A wafer grinder's wheel head slides up and down this column, which must hold it to microns. Datum: wheel spindle's axis, z 0 on the base, y to the rear.
- Base: six M16 threads at x ±171, y 310, 420, 530. The column is trued to its chuck, then fixed by two 10 mm dowels.
- Rails: two, 28 mm wide, x ±95, z 355 to 795, seats at y 280, M8 every 80 mm.
- Ball screw: y 270. Its nut bracket, 84 mm wide, reaches y 300, the screw heads on its back y 306, and it travels z 505 to 678.
- Feed plate: on top at z 805, M8 at x ±65, y 300 and 370.
- Lower stop: M8 at x ±56.5, z 465.
- Right side: scale, M4 at y 304, z 451.5 and 686.5. Left side: limit brackets, M5 at y 295 and 320, z 359 and 779.
- Load: 5000 N upward, up to 98.5 mm off the spindle's axis.
- Room: y 270 to 590.
- 240 a year.

Stiffness decides this part, so it is a hollow box in GJL-300, which also damps vibration. It is sand cast on its side, stress relieved so that it keeps its shape, and machined from its foot.

Most walls are 28 mm thick. A rib at z 340 ties them together and makes two rooms. Each has a core hole 150 mm wide in the back, which lets the sand out. It can't take a sling, for each room has only this one opening and a sling finds no way out again. The column weighs about 180 kg, so its top has an M12 thread through the 28 mm wall at x 0, y 410, for an eye bolt, which carries 340 kg straight up.

Each rail lies against a machined edge 4 mm high, which keeps the two parallel. Between them a channel 96 mm wide and 32 mm deep lets the screw sit close to the rails. The nut bracket has 6 mm free at each side and 12 mm behind, of which its screw heads leave 6 mm.

The foot is 380 mm wide and 40 mm thick, so its bolts stand outside the walls, within reach. At 5000 N the column tips about its rear edge with 5000 x 0.66 = 3300 N m, and each front bolt takes about 5 kN, little for M16.

CAD program (build123d, mm):

```python
"""Column. Here z counts from the floor: the base's top, which is z 0 in the brief, lies at 720."""

import math
from functools import cache
from build123d import *

DRAFT = 1  # of cast walls
CAST_PAD = 6  # height of a machined pad
STOCK = 5  # for machining
CAST_R = 8  # corners of castings
DRAWN_STOCK = 5.5  # at the parting, on faces that also have draft
ROOT_R = 4  # at the roots of cast pads and ribs
CLEAR = {3: 3.4, 4: 4.5, 5: 5.5, 6: 6.6, 8: 9, 10: 11, 12: 13.5, 16: 17.5}  # clearance holes
COARSE = {3: 0.5, 4: 0.7, 5: 0.8, 6: 1, 8: 1.25, 10: 1.5, 12: 1.75, 16: 2, 20: 2.5}
DRILL_POINT = 118
G18 = 9.73  # pipe threads, ISO 228
G14 = 13.16
G12 = 20.96
PIPE = {G18: 0.907, G14: 1.337, G12: 1.814}
CHUCK_Z = 960  # the chucks' faces
BASE_Z = (110, 720)
BASE_RIB = (24, 70)  # thick, deep
CORE_PRINT = 80
WHEEL_LIFT = 20
WHEEL_WEAR = 6  # of the segments, which the feed follows
FEED_STROKE = 120
FEED_LIMITS = (-WHEEL_LIFT - WHEEL_WEAR, FEED_STROKE - WHEEL_LIFT - WHEEL_WEAR)  # where the sensors trip
FEED_OVERRUN = 4  # from there to the buffers; it stops from 50 mm/s in 2.3
FEED_RANGE = (FEED_LIMITS[0] - FEED_OVERRUN, FEED_LIMITS[1] + FEED_OVERRUN)
HEAD_PLATE = (125, 425)
COLUMN_HALF = 150
COLUMN_Y = (280, 560)
COLUMN_TOP = 1525
COLUMN_WALL = 28
COLUMN_FOOT = (190, 40)  # half width, thickness
COLUMN_BOLT_X = 171
COLUMN_BOLT_Y = (310, 420, 530)
COLUMN_SPOT = 28
EYE_BOLT_Y = 410  # behind the feed plate
DOWEL = (10, 60)  # diameter, length
DOWEL_Y = (365, 475)
COLUMN_RIB_Z = 1060
COLUMN_SLOPE = (100, 1100)  # how far the back leans in, and from what height
COLUMN_HOLES = ((800, 990), (1160, 1420))
COLUMN_HOLE_W = 150
WAY_BACK = 335
CHANNEL = (96, 32, 1160)  # for the screw: wide, deep, from what height
RAIL_W = 28
DATUM_EDGE = (8, 4)  # wide, proud
GUIDE_X = 95
GUIDE_Z = (1075, 1515)
GUIDE_PITCH = 80
BUFFER_L = 20
STOP_BRIDGE = (128, 42, 40)  # wide, deep, high
STOP_BRIDGE_SCREWS = 113
LIMIT_SCREW_Y = (295, 320)
NUT_SEAT = (275, 320)
FEED_PLATE_SCREWS = ((-65, 65), (300, 370))
SCALE_Y = 304
SCALE_Z = 1289
SCALE_HOLES = 235
ADD, CUT = Mode.ADD, Mode.SUBTRACT
UP, DOWN, LEFT, RIGHT, FRONT, BACK = (0, 0, 1), (0, 0, -1), (-1, 0, 0), (1, 0, 0), (0, -1, 0), (0, 1, 0)
ON_BASE = (Align.CENTER, Align.CENTER, Align.MIN)


def span(size, middle=0):
    return (middle - size / 2, middle + size / 2)


def mid(limits):
    return sum(limits) / 2


def length(limits):
    return abs(limits[1] - limits[0])


def grid(xs, ys, zs):
    """Every point of the given rows; a single number is one row."""
    xs, ys, zs = (v if isinstance(v, (tuple, list)) else (v,) for v in (xs, ys, zs))
    return [(x, y, z) for x in xs for y in ys for z in zs]


def facing(at, way):
    return Location(Plane(origin=at, z_dir=way))


def block(xs, ys, zs, mode=ADD):
    with Locations((mid(xs), mid(ys), mid(zs))):
        Box(length(xs), length(ys), length(zs), mode=mode)


def slab(corners, limits, r=0, plane=Plane.XY, mode=ADD):
    """An outline with corners of radius r, extruded between two levels of a plane."""
    with BuildSketch(plane.offset(min(limits))) as outline:
        Polygon(*corners, align=None)
        if r:
            fillet(outline.vertices(), r)
    extrude(outline.sketch, length(limits), dir=plane.z_dir, mode=mode)


def plate(xs, ys, limits, r, plane=Plane.XY, mode=ADD):
    slab(box_corners(xs, ys), limits, r, plane, mode)


def drill(d, depth, places, along=DOWN, mode=CUT):
    with Locations(*[facing(p, along) for p in places]):
        Cylinder(d / 2, depth, align=ON_BASE, mode=mode)


def point_length(d):
    return d / 2 / math.tan(math.radians(DRILL_POINT / 2))


def core_size(size, pitch=None):
    core = size - (pitch or COARSE.get(size) or PIPE[size])
    return round(core, 1) if core < 13 else math.floor(4 * core) / 4


def tap_drill_depth(size, depth, pitch=None):
    return depth + 3 * (pitch or COARSE[size])


def blind(d, depth, places, along=DOWN):
    """A drilled hole that ends in the drill's point."""
    with BuildPart(mode=Mode.PRIVATE) as tool:
        turned((0, 0), (d, 0), (d, depth), (0, depth + point_length(d)))
    with Locations(*[facing(p, along) for p in places]):
        add(tool.part, mode=CUT)


def tap(size, depth, places, along=DOWN, pitch=None):
    """A blind thread, drilled three pitches deeper."""
    blind(core_size(size, pitch), tap_drill_depth(size, depth, pitch), places, along)
    drill(size, depth, places, along)


def turned(*profile, mode=ADD):
    """A closed profile of (diameter, z), revolved about z."""
    with BuildSketch(Plane.XZ) as section:
        Polygon(*[(d / 2, z) for d, z in profile], align=None)
    revolve(section.sketch, Axis.Z, mode=mode)


def drafted(corners, r, reaches, plane=Plane.XY, draft=DRAFT, mode=ADD):
    """A cast body: its outline on the parting, drawn to one or both sides of it."""
    with BuildSketch(plane) as outline:
        Polygon(*corners, align=None)
        fillet(outline.vertices(), r)
    for reach in reaches:
        extrude(outline.sketch, abs(reach), dir=plane.z_dir * math.copysign(1, reach), taper=draft, mode=mode)


def box_corners(us, vs):
    return [(us[0], vs[0]), (us[1], vs[0]), (us[1], vs[1]), (us[0], vs[1])]


def cored_window(across, deep, r, limits, plane):
    """A core through a wall, with its print. It is widest on the parting, which is the plane's x axis."""
    lean = deep / 2 * math.tan(math.radians(2 * DRAFT))
    (a, b), (c, e) = across, inset(across, lean)
    with BuildSketch(plane.offset(min(limits))) as outline:
        Polygon((a, 0), (c, -deep / 2), (e, -deep / 2), (b, 0), (e, deep / 2), (c, deep / 2), align=None)
        fillet([v for v in outline.vertices() if abs(v.Y) > 1], r)
    extrude(outline.sketch, length(limits), dir=plane.z_dir)


def edges_at(part, axis, *levels):
    """The edges that lie in planes square to an axis."""
    return [e for e in part.edges() for level in levels if all(abs((e @ t).dot(axis.direction) - level) < 0.001 for t in (0, 0.5, 1))]


def sharp_edges(shape, hollow):
    """Where faces meet at over 45 degrees, in a hollow or on a ridge."""
    sides = {}
    for face in shape.faces():
        for edge in face.edges():
            sides.setdefault(edge, []).append((face.normal_at(edge @ 0.5), edge % 0.5))
    pairs = {edge: pair for edge, pair in sides.items() if len(pair) == 2}
    return [edge for edge, ((a, along), (b, _)) in pairs.items() if a.get_angle(b) > 45 and (a.cross(b).dot(along) < 0) == hollow]


def inset(limits, by):
    return (limits[0] + by, limits[1] - by)


WHEEL_Z = CHUCK_Z + WHEEL_LIFT
GUIDE_SCREW_Z = [mid(GUIDE_Z) + GUIDE_PITCH * (k - 2.5) for k in range(6)]
BUFFER_Z = [WHEEL_Z + limit + face for limit, face in zip(FEED_RANGE, NUT_SEAT)]  # where the nut bracket meets them
STOP_BRIDGE_Z = BUFFER_Z[0] - BUFFER_L - STOP_BRIDGE[2] / 2
LIMIT_Z = (WHEEL_Z + FEED_LIMITS[0] + HEAD_PLATE[0], WHEEL_Z + FEED_LIMITS[1] + HEAD_PLATE[1])


def column_dowels(z, at=(0, 0)):
    return [(at[0] + s * COLUMN_BOLT_X, at[1] + y, z) for s, y in zip((-1, 1), DOWEL_Y)]


def column_outline(inward):
    (face, back), (lean, knee) = inset((COLUMN_Y[0] + CAST_PAD, COLUMN_Y[1] - CAST_R), inward), COLUMN_SLOPE
    low, top = BASE_Z[1] + max(inward, CAST_PAD), COLUMN_TOP - inward
    return [(face, low), (back, low), (back, knee - inward / 8), (back - lean + inward / 4, top), (face, top)]


@cache
def column_form():
    """As it is cast, parted in its middle plane: the box, its foot, and the slab that carries the ways."""
    half, foot = COLUMN_HALF - CAST_PAD, BASE_Z[1] + COLUMN_FOOT[1]
    with BuildPart() as part:
        drafted([(y, z + STOCK * (z == COLUMN_TOP)) for y, z in column_outline(0)], 2 * CAST_R, [half], Plane.YZ)
        fillet(edges_at(part, Axis.X, half), CAST_R)
        ways = box_corners((COLUMN_Y[0] - DATUM_EDGE[1] - DRAWN_STOCK, WAY_BACK), (COLUMN_RIB_Z - STOCK, COLUMN_TOP + DRAWN_STOCK))
        drafted(ways, CAST_R, [COLUMN_HALF + STOCK], Plane.YZ)
        drafted(box_corners(inset(COLUMN_Y, -2), (BASE_Z[1] - DRAWN_STOCK, foot + STOCK)), ROOT_R, [COLUMN_FOOT[0]], Plane.YZ)
        fillet(sharp_edges(part.part, hollow=True), ROOT_R - 1)
        mirror(about=Plane.YZ)
    return part.part


@cache
def column_core():
    """Two rooms with a rib between them, their core holes, and the screw's channel."""
    half, (wide, deep, start), face = COLUMN_HALF - CAST_PAD - COLUMN_WALL, CHANNEL, COLUMN_Y[0]
    with BuildPart() as part:
        (a, low), (b, _), knee, *top = column_outline(COLUMN_WALL)
        under, over = span(BASE_RIB[0], COLUMN_RIB_Z)
        for room in (box_corners((a, b), (low, under)), [(a, over), (b, over), (b, knee[1] + 30), *top]):
            drafted(room, 3 * CAST_R, span(2 * half), Plane.YZ)
        fillet(edges_at(part, Axis.X, -half, half), 2 * CAST_R)
        plate(span(wide + 2 * BASE_RIB[0]), (face, face + deep + BASE_RIB[0]), (start - BASE_RIB[0], COLUMN_TOP), 2 * CAST_R, mode=CUT)
        fillet(sharp_edges(part.part, hollow=False), CAST_R)
        for zs in COLUMN_HOLES:
            cored_window(zs, COLUMN_HOLE_W, 50, (face + 100, COLUMN_Y[1] + CORE_PRINT), Plane.ZX)
        cored_window((start, COLUMN_TOP + CORE_PRINT), wide, 2 * CAST_R, (face - CORE_PRINT, face + deep), Plane.ZX)
        fillet(edges_at(part, Axis.Y, face + deep), ROOT_R)
    return part.part


def column_faces():
    face, far, zs, (land, proud) = COLUMN_Y[0], 3 * STOCK, (COLUMN_RIB_Z - 2 * STOCK, COLUMN_TOP + 3 * STOCK), DATUM_EDGE
    edge, wide = GUIDE_X - RAIL_W / 2, COLUMN_HALF + far
    return [(DOWN, span(2 * COLUMN_FOOT[0] + 2), inset(COLUMN_Y, -far), (BASE_Z[1] - far, BASE_Z[1])),
            (UP, span(2 * wide), inset(COLUMN_Y, -far), (COLUMN_TOP, COLUMN_TOP + far)),
            *[((s, 0, 0), sorted((s * COLUMN_HALF, s * wide)), (face - far, WAY_BACK + 1), zs) for s in (1, -1)],
            (FRONT, span(2 * wide), (face - far, face - proud), zs),
            *[(FRONT, xs, (face - far, face), zs) for xs in ((-wide, -edge), span(2 * (edge - land)), (edge, wide))]]  # each rail lies against a datum edge


def column_threads():
    face = COLUMN_Y[0]
    return [(8, 20, grid(span(2 * GUIDE_X), face, GUIDE_SCREW_Z), BACK), (8, 18, grid(span(STOP_BRIDGE_SCREWS), face, STOP_BRIDGE_Z), BACK),
            (8, 18, grid(*FEED_PLATE_SCREWS, COLUMN_TOP), DOWN), (4, 10, grid(COLUMN_HALF, SCALE_Y, span(SCALE_HOLES, SCALE_Z)), LEFT),
            (5, 12, grid(-COLUMN_HALF, LIMIT_SCREW_Y, LIMIT_Z), RIGHT),
            (12, COLUMN_WALL + STOCK, [(0, EYE_BOLT_Y, COLUMN_TOP)], DOWN)]  # for an eye bolt, right through the top wall


foot = BASE_Z[1] + COLUMN_FOOT[1]
with BuildPart() as part:
    add(column_form())
    add(column_core(), mode=CUT)
    for _, *stock in column_faces():
        block(*stock, CUT)
    drill(CLEAR[16], COLUMN_FOOT[1], grid(span(2 * COLUMN_BOLT_X), COLUMN_BOLT_Y, foot))
    drill(COLUMN_SPOT, STOCK, grid(span(2 * COLUMN_BOLT_X), COLUMN_BOLT_Y, foot), UP)
    drill(DOWEL[0], COLUMN_FOOT[1] + STOCK, column_dowels(BASE_Z[1]), UP)
    for thread in column_threads():
        tap(*thread)

result = part.part
```
